On each wheel axle of a ground robot, a sprocket and a ball bearing are clamped in one stack by an M20 nut tightened to 100 N m, which presses with about 25 kN. This part keeps them 41.6 mm apart and passes the clamping force on. The axle between them is 29.98 mm in diameter, and 30.01 mm over the last 4 mm before the bearing. The bearing's inner ring has an outside diameter of 40.2 mm and a 1 mm chamfer at its bore; its seal begins just beyond and mustn't be touched. The sprocket's hub is 70 mm across. Everything turns together inside a closed, lightly oiled hull. With four axles to a robot, 480 are needed a year.

This is a plain sleeve in compression. Its length is set at 41.6 mm; the diameters are mine to choose.

The outside is 38 mm, which stays 1.1 mm inside the edge of the bearing's inner ring, so nothing rubs on the seal. The bore is 30.2 mm and slides over the 30.01 mm seat without forcing.

The wall's area is π/4 × (38² − 30.2²) = 418 mm², so 25 kN gives 60 MPa. Where it meets the bearing, the chamfers leave a ring from 32 to 37 mm, or 271 mm², at 92 MPa. Mild steel S235 bears both.

It is turned from tube, which leaves little to bore and lets the ends be faced square to the bore; a skewed end would bend the axle when the nut is tightened. All edges have 0.5 mm chamfers, and zinc plating keeps off rust.

CAD program (FreeCAD, mm):

```python
"""Short spacer."""

import FreeCAD as App
import Part
from FreeCAD import Vector

HULL_Y = 405
RAIL_Y = 290
HOUSING_GAP = 0.4
HOUSING_Y = HULL_Y + HOUSING_GAP
CHAIN_BEARING_Z = -17
TOOTH_W = 7.2
SPROCKET_L = 30
GEAR_SHAFT_L = 40
BRACKET_T = 5
GEAR_Y = RAIL_Y - BRACKET_T
CHAIN_Y = GEAR_Y + GEAR_SHAFT_L - 1 - TOOTH_W / 2
SPROCKET_Y = CHAIN_Y - TOOTH_W / 2
CHAIN_BEARING_Y = HOUSING_Y + CHAIN_BEARING_Z
SPACER_D = 38
SPACER_BORE = 30.2
SHORT_SPACER = CHAIN_BEARING_Y - SPROCKET_Y - SPROCKET_L
EDGE = 0.5  # lead-in chamfer of turned pieces
d = SPACER_D
bore = SPACER_BORE
length = SHORT_SPACER

part = Part.makeCylinder(d / 2, length).cut(Part.makeCylinder(bore / 2, length))
part = part.makeChamfer(EDGE, [e for e in part.Edges if isinstance(e.Curve, Part.Circle)])

result = part
Part.show(result)
```
